- Closes a small worm gearbox and holds the upper ends of its axes.
- Datum: output axis, z from the glass.
- Case rim at z 40.5. Bosses for 2.9 mm screws at (-24.5, 11.5), (-9, -25.5), (26.3, -4.8), (14.5, 51.3); a 2.7 mm locating hole at (8, -25.7). The case's motor wall stands up to z 50.5 at x -5.5 to -3.5, y 27.7 to 54; on its inner face sit two screw heads, 5 mm across and 2.1 mm high, at y 32.7 and 48.7, z 43.5.
- Shaft tip: bush 4 x 8 x 4 mm over a 0.5 mm washer that lies at z 40.5. The output wheel's hub below is 10.2 mm across, up to z 40.25. Upward thrust 20 N.
- Gear pin: 4 mm, top at z 50.4, at (17.36, 20.68). Its wheel is 36.8 mm across, up to z 46.5, with a hub 8.6 mm across up to z 47.5.
- Worm bearings: 7 mm, along x at y 40.68, z 43.5; they lift with about 9 N in a jam.
- Overhead: switch tabs reach down to z 49.5 at (4.5, 0) and (9.5, 0), 2.8 mm wide in y; a power socket, 12 mm across at (27, 0), has its underside at z 52 and tags down to z 47.5 at (30.5, 1), (30.5, -2.5) and (24.5, -3). Over the robot's other lid the main board's underside lies at z 54.
- 100,000 a year, two to a robot.

Most of the lid can be low; only the worm wheel, the worm and the motor's screw heads need height. It is a 2 mm plate with its top at z 42.5, and a hood to z 50.5 over those three.

The hood's upper edge is bevelled at 45 degrees. Square, its 21.1 mm radius would reach the nearer switch tab, which is 20.7 mm from the pin's axis; bevelled, it clears by about 0.9 mm.

The shaft pushes up with 20 N all the time the robot clings to a pane. Its bush sits in a blind boss, so it can't be pushed out, and five ribs spread the load over the plate; toward the gear pin the hood's wall does so. PA6-GF30 is chosen because it creeps little under such a steady load.

Half saddles close over the bearings, a small boss steadies the pin, and a moulded peg finds the locating hole before the screws go in. The notch for the motor wall has sides leaning 3 degrees, where the mould's halves shut.

The part in build123d (millimetres):

```python
"""Gear lid."""

import math
from build123d import *

WALL = 2  # moulded wall
ROOT = 0.8
DRAFT, LEAST_DRAFT, SHUT_OFF = 0.7, 0.55, 3  # degrees: on bosses, ribs and inner walls; in holes and seats; where steel shuts on steel
BOSS = 6
CLEAR = 3.2
MODULE = 1
PINION_TEETH = 12
WHEEL_TEETH = 42
WORM_MODULE, WORM_WHEEL_TEETH, WORM_PITCH_D = 0.8, 44, 4.8  # the module is the hob's, square to the thread
WORM_WHEEL_R = WORM_MODULE * WORM_WHEEL_TEETH / 2  # to the worm's pitch line
CLUSTER_ANGLE = 50
CENTRES = MODULE * (PINION_TEETH + WHEEL_TEETH) / 2
CLUSTER = (CENTRES * math.cos(math.radians(CLUSTER_ANGLE)), CENTRES * math.sin(math.radians(CLUSTER_ANGLE)))
WORM_Y, WORM_Z = CLUSTER[1] + WORM_WHEEL_R + WORM_PITCH_D / 2, 43.5
MOTOR_X = -5.5  # the motor's face
BEARING = dict(bore=3, d=7, width=3, inner=4.3)  # 683, one at each end of the worm
WORM_SPAN = 20
SADDLE_W, SADDLE_L, STOP_T, STOP_BORE, WORM_FLOAT = 10, 2, 1.3, 5.8, 0.2  # seats of the bearings, and the stops behind their outer rings
STOP_X = WORM_SPAN / 2 + BEARING["width"] + WORM_FLOAT / 2  # each stop from the middle of the worm
SPLIT_Z = 40.5
HOOD_Z = 50.5
WHEEL_ROOM_R, CLUSTER_ROOM_R, HOOD_BEVEL = 22.6, WORM_WHEEL_R + 1.6, 1.5
WORM_ROOM_X, WORM_ROOM_Y, HEAD_ROOM_Y = CLUSTER[0] + STOP_X + STOP_T + 0.5, WORM_Y + SADDLE_W / 2 + 0.5, WORM_Y + 11.3
MOTOR_WALL_Y = WORM_Y - 13
LID_SCREWS = [(-24.5, 11.5), (-9, -25.5), (26.3, -4.8), (14.5, 51.3)]
PEG, PEG_D = (8, -25.7), 2.5
PIN_D = 4
PIN_L = 22
PIN_Z = 28.4
TOP_BUSH = dict(bore=4, d=8, length=4)
TIGHT = 0.99  # the seat's share of the bush pressed into it; the boss's blind end backs the bush
SHIM = 0.5  # DIN 988 ring 4 x 8
HUB_D = 10.2
CUT = Mode.SUBTRACT


def tan(degrees):
    return math.tan(math.radians(degrees))


def post(d, z0, z1, draft=DRAFT, mode=Mode.ADD):
    """A round boss or cored hole, d across at z0 and narrowing toward z1."""
    radii = (d / 2, d / 2 - abs(z1 - z0) * tan(draft))
    with Locations((0, 0, (z0 + z1) / 2)):
        if draft:
            Cone(*(radii if z1 > z0 else radii[::-1]), abs(z1 - z0), mode=mode)
        else:
            Cylinder(d / 2, abs(z1 - z0), mode=mode)


def pin(d, z0, z1, mode=Mode.ADD):
    """A parallel pin or hole."""
    post(d, z0, z1, 0, mode)


def boss(d, z0, z1):
    """A drafted boss that stands on a floor at z0, with a fillet round its foot."""
    r, foot = d / 2, d / 2 + 1.5 * ROOT
    add(revolve(outline([(0, z0 - 0.5), (foot, z0 - 0.5), (foot, z0), (r, z0, ROOT), (r - (z1 - z0) * tan(DRAFT), z1), (0, z1)]), Axis.Z, mode=Mode.PRIVATE))


def slab(x0, x1, y0, y1, z0, z1, draft=DRAFT, mode=Mode.ADD):
    """A block or pocket with these sides at z0, narrowing toward z1."""
    e = abs(z1 - z0) * tan(draft)
    rims = [Wire.make_polygon([(x0 + k, y0 + k, z), (x1 - k, y0 + k, z), (x1 - k, y1 - k, z), (x0 + k, y1 - k, z)]) for k, z in ((0, z0), (e, z1))]
    add(Solid.make_loft(rims, ruled=True), mode=mode)


def lead_in(d, z, way, size=0.4):
    """A 45 degree chamfer at the mouth of a hole that runs from z, up (1) or down (-1)."""
    post(d + 2 * size, z, z + way * (size + 0.1), 45, CUT)


def outline(points, plane=Plane.XZ):
    """A face through (u, v) or (u, v, rounding)."""
    with BuildSketch(plane) as face:
        Polygon(*[p[:2] for p in points], align=None)
        for u, v, r in (p for p in points if len(p) > 2 and p[2] > 0):
            fillet(face.vertices().sort_by_distance((u, v, 0))[0], r)
    return face.sketch


def worm_rooms(grow, z0, z1, mode, bevel=False):
    """The rooms for worm wheel, worm and motor screws, or with grow their walls. The lid's is bevelled, to pass under the switch tabs."""
    d, eaves = 2 * (CLUSTER_ROOM_R + grow), z1 - bevel * (HOOD_BEVEL + 0.6 * grow)
    with Locations(CLUSTER):
        post(d, z0, eaves, mode=mode)
        if bevel:
            post(d - 2 * (eaves - z0) * tan(DRAFT), eaves, z1, 45, mode)
    start, near = MOTOR_X + WALL - 1.2 * grow, CLUSTER[1] - 1 - grow
    plan = [(start, near), (WORM_ROOM_X + grow, near), (WORM_ROOM_X + grow, WORM_ROOM_Y + grow, 1.2 + grow), (start, WORM_ROOM_Y + grow)]
    extrude(outline(plan, Plane.XY.offset(z0)), amount=z1 - z0, taper=DRAFT, mode=mode)
    slab(start, MOTOR_X + 5 + grow, WORM_Y, HEAD_ROOM_Y + grow, z0, z1, mode=mode)


def worm_plane(x):
    return Plane(origin=(x, WORM_Y, WORM_Z), x_dir=(0, 1, 0), z_dir=(1, 0, 0))


def saddles(z0, z1, grow=0):
    """Half seats for the worm's two bearings, from z0 to the worm's axis at z1; a stop stands behind each outer ring."""
    half = SADDLE_W / 2 + grow
    with BuildPart() as seats:
        with Locations((CLUSTER[0], WORM_Y)), PolarLocations(0, 2):
            slab(STOP_X - SADDLE_L, STOP_X + STOP_T + grow, -half, half, z0, z1, LEAST_DRAFT)
        with Locations(worm_plane(CLUSTER[0])):
            pin(BEARING["d"], -STOP_X, STOP_X, CUT)
            pin(STOP_BORE, -WORM_SPAN, WORM_SPAN, CUT)
        with Locations(CLUSTER):
            post(2 * CLUSTER_ROOM_R - 0.4, z1, z0, LEAST_DRAFT, CUT)
    return seats.part


def saddle_core(z0, z1, grow=0):
    """Cores the outer saddle out from outside, where it joins the end wall."""
    with Locations((CLUSTER[0] + STOP_X + 1.1, WORM_Y)):
        slab(-1 - grow, 1 + grow, -3.4 - grow, 4.4 + grow, z0, z1, mode=CUT)


def lid_notches():
    """Room in the lid for the case's motor wall; the mould's halves shut on its leaning sides."""
    with BuildPart() as notches:
        slab(MOTOR_X - 1.5, MOTOR_X + WALL + 0.65, MOTOR_WALL_Y - 0.65, HEAD_ROOM_Y + 4, SPLIT_Z, HOOD_Z, SHUT_OFF)
        slab(MOTOR_X - 1.5, MOTOR_X + 0.65, WHEEL_ROOM_R + WALL - 0.2, WORM_Y, SPLIT_Z, HOOD_Z, SHUT_OFF)
    return notches.part


top, roof = SPLIT_Z + WALL, HOOD_Z - WALL
seat = SPLIT_Z + SHIM + TOP_BUSH["length"]
with BuildPart() as lid:
    post(2 * (WHEEL_ROOM_R + WALL), SPLIT_Z, top)
    with Locations(*LID_SCREWS, PEG):
        post(BOSS + 0.2, SPLIT_Z, top)
    with Locations(LID_SCREWS[-1]):
        slab(-2.5, 2.5, -4, -1, SPLIT_Z, top)
    worm_rooms(WALL, SPLIT_Z, HOOD_Z, Mode.ADD, bevel=True)
    boss(TOP_BUSH["d"] + 2 * WALL, top, seat + WALL)
    with PolarLocations(0, 6, CLUSTER_ANGLE):  # ribs carry the shaft's thrust; the worm wheel's room cuts away the one toward the gear pin
        slab(4, WHEEL_ROOM_R + 0.5, -0.7, 0.7, top, top + 3)
    worm_rooms(0, SPLIT_Z, roof, CUT, bevel=True)
    add(saddles(roof, WORM_Z + 0.1, 0.6))
    saddle_core(HOOD_Z, roof - 0.3)
    add(lid_notches(), mode=CUT)
    pin(TIGHT * TOP_BUSH["d"], SPLIT_Z, seat, CUT)
    pin(HUB_D + 0.8, SPLIT_Z, SPLIT_Z + SHIM + 0.2, CUT)
    with Locations(CLUSTER):
        pin(2 * PIN_D, roof - 0.7, PIN_Z + PIN_L + 1.8)
        pin(PIN_D + 0.12, roof - 1, PIN_Z + PIN_L + 0.3, CUT)
        lead_in(PIN_D, roof - 0.7, 1, 0.3)
    with Locations(*LID_SCREWS):
        pin(CLEAR, SPLIT_Z, top, CUT)
    with Locations(PEG):
        pin(PEG_D, SPLIT_Z, SPLIT_Z - 2.2)
        post(PEG_D, SPLIT_Z - 2.2, SPLIT_Z - 2.8, 30)

result = lid.part
```
